A round instrument well passes up through the bottom of a boat. Its tube is ABS, 236 mm outside and 230 inside. We need the ring round the tube's top end that the well's cap is bolted to.

Datum: the tube's top edge, on its axis. Your ring's upper face lies level with that edge. On it come a sponge gasket and the cap, 272 mm across, with twelve M4 screws evenly spaced on a 254 mm circle. Round each screw a steel washer, 8 mm across and 1 mm thick, stands on the ring and stops the cap 1 mm above it. The screws reach 5 mm below the datum.

The cap carries a 14 kg instrument, which at 3 g presses down with 412 N. It comes off for service, so the threads must stand repeated use. Water stands against the inside of the joint for hours at a time. One per boat, 150 a year.

The ring must become one with an ABS tube, so it is ABS too, and glue welds the two. It is flat, so a router cuts it from 6 mm sheet. A laser would melt and char the edge that is to be glued, and ABS gives off hydrogen cyanide as it burns.

The bore is 236.2 mm, 0.1 of glue all round. If the bond carried the instrument alone, 412 N over π × 236 × 6 mm would be 0.1 MPa, which is very little.

Threads cut in ABS would wear out, so each screw gets a heat-set M4 insert 6 mm long. That settles the thickness. The insert holes are drilled to 5.6 mm in the same clamping, before the router cuts the outlines. With the outside matched to the cap's 272 mm, about 6 mm of plastic remains on both sides of each insert, enough to melt it in without bulging the edge. The screws stand 66 mm apart, and the soft gasket keeps the pull between them low.

CAD program (build123d, mm):

```python
"""Well flange. z = 0 is its lower face; the datum, the tube's top edge, is at z = 6."""

import math
from build123d import *

GLUE = 0.2
INSERT_HOLE = {3: 4, 4: 5.6, 5: 6.4, 6: 8}
WELL_BORE = 230
WELL_WALL = 3
WELL_HOLE = WELL_BORE + 2 * WELL_WALL + GLUE
WELL_FLANGE = (272, 6)
WELL_BOLT_R = 127
WELL_BOLTS = 12
UP = (Align.CENTER, Align.CENTER, Align.MIN)
CUT = Mode.SUBTRACT
HERE = [(0, 0)]


def circle_of(radius, count, start=0):
    return [(radius * math.cos(a), radius * math.sin(a)) for a in (math.radians(start + 360 * k / count) for k in range(count))]


WELL_HOLES = circle_of(WELL_BOLT_R, WELL_BOLTS, 15)


def rounds(places, d, z0, z1, mode=Mode.ADD):
    with Locations(*places), Locations((0, 0, z0)):
        Cylinder(d / 2, z1 - z0, align=UP, mode=mode)


def bores(places, d, z0, z1):
    rounds(places, d, z0, z1, CUT)


bore = WELL_HOLE
t = WELL_FLANGE[1]
hole = INSERT_HOLE[4]

with BuildPart() as ring:
    rounds(HERE, WELL_FLANGE[0], 0, t)
    bores(HERE, bore, 0, t)
    bores(WELL_HOLES, hole, 0, t)

result = ring.part
```
